This is the wheel-side half of a toy-robot gearbox, 10,000 a year, closed by a cover at the seam plane and clamped between flat brackets, 18.8 mm apart and 12 wide from x = 14.5 to 26.5, by M3 screws at (20.5, ±8.5). With the output axis as origin, x toward the motor and depths from the seam, it carries a 5.5 mm shaft journal whose gear begins 8 deep, and a 2 mm pin at x = 12 that reaches 10.2 deep; the gears in this half reach 9.4 mm round the shaft and 7.3 round the pin. A motor, 20 mm round with flats 15 apart, lies on the seam with its front at x = 28, a 6 mm nose 1.6 long before it and a 5.2 mm pinion from x = 19.8 to 24.8, held forward by a 1.5 mm strap whose eye pulls at x = 33.5, while the wheel, 28.2 from the seam, loads the shaft with up to 13 N, in greased indoor running under a deck 11.3 above the axis.

Bearing, pin seat, motor seat and hook must all hold their places to one another, so one ABS moulding forms them. It parts at the seam, and a core through the neck forms the underside of the hook.

The overhung wheel puts up to 13 × 37.6 / 18.4 = 27 N on this bearing. The side wall is only 1.1 mm, so bosses inside and out lengthen the bore to 1.8 mm, which brings the pressure to 27 / (5.5 × 1.8) = 2.7 MPa. The bore is 5.6 mm, for 0.1 mm of play.

The pin goes deeper than the wall's outer face, so a 4 mm peg stands 2 mm out there and closes its seat. The neck grips the first 10 mm of the motor, and its flats stop the motor turning. The strap hook stands on the neck.

Two dowels at the far end line up the cover, and two small tapping screws near the motor close the seam.

The model, in FreeCAD:

```python
"""Gearbox case. The half toward the wheel, with the peg that seats the gear pin."""

import math
import FreeCAD as App
import Part
from FreeCAD import Vector

BOX_W, BOX_H, BOX_REAR, BOX_CORNER, BOX_WALL = 18.8, 22.6, 26.8, 3.5, 1.3
SIDE_WALL, BEARING_D, BEARING_OUT = 1.1, 8, 0.5
NECK_END, NECK_W, PINION_ROOM = 38, 17.4, 3.7
PINION_STOP, BULKHEAD_HOLE = 0.4, 2.8  # pulled back so far, the motor hangs by its pinion on the bulkhead, still in mesh
MOUNT_X, MOUNT_PITCH, MOUNT_HOLE = 20.5, 17, 3.1
CASE_SCREW_X, CASE_SCREW_Y, CASE_SCREW_SEAT = 24.2, 6.4, 4
CASE_SCREW_D = 1.7
CASE_SCREW_HEAD = (3.2, 1.4)
DOWEL_AT, DOWEL_D, DOWEL_H = 8.5, 1.6, 2.5
PEG_D, PEG_H = 4, 2
TAB_L, TAB_W, TAB_T, TAB_HOLE = 5, 5, 2.6, 2
HOOK_X, HOOK_POST, HOOK_LIP, HOOK_W, HOOK_T = 33.5, 2, 1.8, 4, 1.2
JOURNAL_D = 5.5
PIN_D = 2
PIN_FROM = -10.2
RUN = 0.2
GEAR_PLAY, SEAT_PLAY = 0.1, 0.05  # the shaft's greased bore; the motor's seat. The pin's seat in this half has no play
END_PLAY = 0.1  # at each of the three thrust faces on an axis
DRAFT, ROOT_R = 1, 0.4
MODULE = 0.5
Z_SMALL = 12
Z_LARGE = 36
CENTRES = MODULE * (Z_SMALL + Z_LARGE) / 2
FLOOR_Z = -8  # where output gear and third gear begin
CROWN_OUT = 8.9
PINION_FROM, PINION_L = 19.8, 5
MOTOR_X = 28
MOTOR_D = 20
MOTOR_FLATS = 15
NOSE_D = 6
NOSE_L = 1.6
STRAP_T = 1.5
HOOK_UNDER = NECK_W / 2 + STRAP_T + RUN
BULKHEAD_X = PINION_FROM + PINION_L + PINION_STOP
MOUNTS = [(MOUNT_X, s * MOUNT_PITCH / 2) for s in (-1, 1)]
CASE_SCREWS = [(CASE_SCREW_X, s * CASE_SCREW_Y) for s in (-1, 1)]
DOWELS = [(-DOWEL_AT, s * DOWEL_AT) for s in (-1, 1)]


def lean(height, degrees=DRAFT):
    return height * math.tan(math.radians(degrees))


def pin(d, z0, z1, degrees=DRAFT / 2, at=(0, 0)):
    """A boss or cored hole: d across at z0, narrowing toward z1."""
    height = abs(z1 - z0)
    foot, axis = Vector(at[0], at[1], z0), Vector(0, 0, z1 - z0)
    if degrees == 0:
        return Part.makeCylinder(d / 2, height, foot, axis)
    return Part.makeCone(d / 2, d / 2 - lean(height, degrees), height, foot, axis)


def along_motor(d, flats, x0, x1):
    """A flat-sided round along the motor's axis."""
    barrel = Part.makeCylinder(d / 2, x1 - x0, Vector(x0, 0, 0), Vector(1, 0, 0))
    if flats >= d:
        return barrel
    return barrel.common(Part.makeBox(x1 - x0 + 2, 2 * d, flats, Vector(x0 - 1, -d, -flats / 2)))


def slab(x0, x1, width, z0, z1, degrees=DRAFT):
    """A drafted block from z0, narrowing toward z1."""
    height = abs(z1 - z0)
    if degrees == 0:
        return Part.makeBox(x1 - x0, width, height, Vector(x0, -width / 2, min(z0, z1)))

    def section(inset, z):
        a, b, y = x0 + inset, x1 - inset, width / 2 - inset
        return Part.makePolygon([Vector(a, -y, z), Vector(b, -y, z), Vector(b, y, z), Vector(a, y, z), Vector(a, -y, z)])

    return Part.makeLoft([section(0, z0), section(lean(height, degrees), z1)], True, True)


def rounded(x0, x1, width, corner, z):
    """A rectangle with its two corners at x0 rounded."""
    y, c = width / 2, corner * (1 - math.sqrt(0.5))
    xc, yc = x0 + corner, y - corner
    return Part.Wire([
        Part.LineSegment(Vector(xc, -y, z), Vector(x1, -y, z)).toShape(),
        Part.LineSegment(Vector(x1, -y, z), Vector(x1, y, z)).toShape(),
        Part.LineSegment(Vector(x1, y, z), Vector(xc, y, z)).toShape(),
        Part.Arc(Vector(xc, y, z), Vector(x0 + c, y - c, z), Vector(x0, yc, z)).toShape(),
        Part.LineSegment(Vector(x0, yc, z), Vector(x0, -yc, z)).toShape(),
        Part.Arc(Vector(x0, -yc, z), Vector(x0 + c, c - y, z), Vector(xc, -y, z)).toShape(),
    ])


def edges_at(shape, z):
    """The edges that lie at height z."""
    return [e for e in shape.Edges if all(abs(v.Z - z) < 1e-5 for v in e.Vertexes)]


def half_room(side):
    """The room in one half (side -1: case, 1: cover) for the gears and the motor."""
    deep, r, throat = BOX_W / 2 - SIDE_WALL, BOX_H / 2 - BOX_WALL, CENTRES + CROWN_OUT
    # Centre of the arc from the straight side to the throat
    dx, dy = throat - CENTRES, r - PINION_ROOM
    chord = math.hypot(dx, dy)
    reach = math.sqrt((r + 0.8) ** 2 - chord ** 2 / 4)
    cx = (CENTRES + throat) / 2 - reach * dy / chord
    cy = (r + PINION_ROOM) / 2 - reach * dx / chord

    def outline(inset, z):
        def on_arc(y):
            return cx + math.sqrt((r + 0.8 - inset) ** 2 - (y - cy) ** 2)

        y0, y1, end = r - inset, PINION_ROOM - inset, BULKHEAD_X - inset
        ym = (y0 + y1) / 2
        xa, xm, xb = on_arc(y0), on_arc(ym), on_arc(y1)
        return Part.Wire([
            Part.Arc(Vector(0, -y0, z), Vector(-y0, 0, z), Vector(0, y0, z)).toShape(),
            Part.LineSegment(Vector(0, y0, z), Vector(xa, y0, z)).toShape(),
            Part.Arc(Vector(xa, y0, z), Vector(xm, ym, z), Vector(xb, y1, z)).toShape(),
            Part.LineSegment(Vector(xb, y1, z), Vector(end, y1, z)).toShape(),
            Part.LineSegment(Vector(end, y1, z), Vector(end, -y1, z)).toShape(),
            Part.LineSegment(Vector(end, -y1, z), Vector(xb, -y1, z)).toShape(),
            Part.Arc(Vector(xb, -y1, z), Vector(xm, -ym, z), Vector(xa, -y0, z)).toShape(),
            Part.LineSegment(Vector(xa, -y0, z), Vector(0, -y0, z)).toShape(),
        ])

    room = Part.makeLoft([outline(0, 0), outline(lean(deep), side * deep)], True, True)
    room = room.makeFillet(ROOT_R, edges_at(room, side * deep))
    motor = along_motor(MOTOR_D + 2 * SEAT_PLAY, MOTOR_FLATS + 2 * SEAT_PLAY, MOTOR_X - 1, NECK_END + 3)
    motor = motor.common(slab(MOTOR_X - 0.05, NECK_END + 2, 2 * BOX_H, 0, side * BOX_W, DRAFT / 2))
    nose = along_motor(NOSE_D + SEAT_PLAY, BOX_W, 0, MOTOR_X + 1)
    nose = nose.common(slab(MOTOR_X - NOSE_L - RUN, NECK_END, BOX_H, 0, side * BOX_W))
    bulkhead = along_motor(BULKHEAD_HOLE, BOX_W, BULKHEAD_X - 1, MOTOR_X)
    bulkhead = bulkhead.common(slab(0, NECK_END, BOX_H, 0, side * BOX_W))
    # The core that forms the hook's underside
    core = slab(HOOK_X - HOOK_LIP - 0.3, HOOK_X + 0.1, HOOK_W + 0.6, side * (MOTOR_FLATS / 2 - 0.5), side * HOOK_UNDER, 3)
    for part in (motor, nose, bulkhead, core):
        room = room.fuse(part)
    return room.removeSplitter()


def half_shell(side):
    """What both halves share: box, neck, end tab, strap hook, inner room and mounting holes."""
    neck = along_motor(BOX_H - 0.2, NECK_W, BOX_REAR - 1, NECK_END + 1)
    neck = neck.common(slab(0, NECK_END, 2 * BOX_H, 0, side * BOX_W))

    inset = lean(BOX_W / 2)
    shell = Part.makeLoft([
        rounded(-BOX_H / 2, BOX_REAR, BOX_H, BOX_CORNER, 0),
        rounded(-BOX_H / 2 + inset, BOX_REAR - inset, BOX_H - 2 * inset, BOX_CORNER - inset, side * BOX_W / 2),
    ], True, True)
    shell = shell.makeFillet(0.4, edges_at(shell, side * BOX_W / 2))

    tab = Part.Face(rounded(-BOX_H / 2 - TAB_L, -BOX_H / 2 + 0.5, TAB_W, 1, 0)).extrude(Vector(0, 0, side * TAB_T / 2))
    tab = tab.cut(Part.makeCylinder(TAB_HOLE / 2, 2 * TAB_T, Vector(-BOX_H / 2 - TAB_L / 2, 0, -TAB_T)))

    post = slab(HOOK_X, HOOK_X + HOOK_POST, HOOK_W, side * (NECK_W / 2 - 0.5), side * HOOK_UNDER, 0)
    lip = slab(HOOK_X - HOOK_LIP, HOOK_X + HOOK_POST, HOOK_W, side * HOOK_UNDER, side * (HOOK_UNDER + HOOK_T), 0)
    for part in (neck, tab, post, lip):
        shell = shell.fuse(part)
    shell = shell.removeSplitter().cut(half_room(side))
    for at in MOUNTS:
        shell = shell.cut(pin(MOUNT_HOLE + 2 * lean(BOX_W / 2, DRAFT / 2), 0, side * BOX_W / 2, at=at))
    return shell


floor, face = SIDE_WALL - BOX_W / 2, -BOX_W / 2
gear_pin = (CENTRES, 0)

bosses = [
    pin(BEARING_D, floor, FLOOR_Z - END_PLAY, 0),
    pin(BEARING_D, face, face - BEARING_OUT, 10),
    pin(PEG_D + 0.6, floor, FLOOR_Z - END_PLAY, 0, gear_pin),
    pin(PEG_D, face, face - PEG_H, DRAFT, gear_pin),
]
holes = [
    pin(JOURNAL_D + GEAR_PLAY, 0, face - BEARING_OUT, 0),
    pin(PIN_D, 0, PIN_FROM, 0, gear_pin),
    pin(PIN_D + 0.6, FLOOR_Z - END_PLAY, FLOOR_Z - END_PLAY - 0.4, 45, gear_pin),
]
for at in DOWELS:
    bosses.append(pin(DOWEL_D, 0, DOWEL_H - 0.3, 0, at))
    bosses.append(pin(DOWEL_D, DOWEL_H - 0.3, DOWEL_H, 45, at))
    holes.append(pin(DOWEL_D + 0.2, face, -BOX_WALL, at=at))
for at in CASE_SCREWS:
    holes.append(pin(CASE_SCREW_HEAD[0] + 0.3, face, -CASE_SCREW_SEAT, at=at))
    holes.append(pin(CASE_SCREW_D + 0.3, -CASE_SCREW_SEAT, 0, at=at))

case = half_shell(-1)
for boss in bosses:
    case = case.fuse(boss)
for hole in holes:
    case = case.cut(hole)

result = case.removeSplitter()
Part.show(result)
```
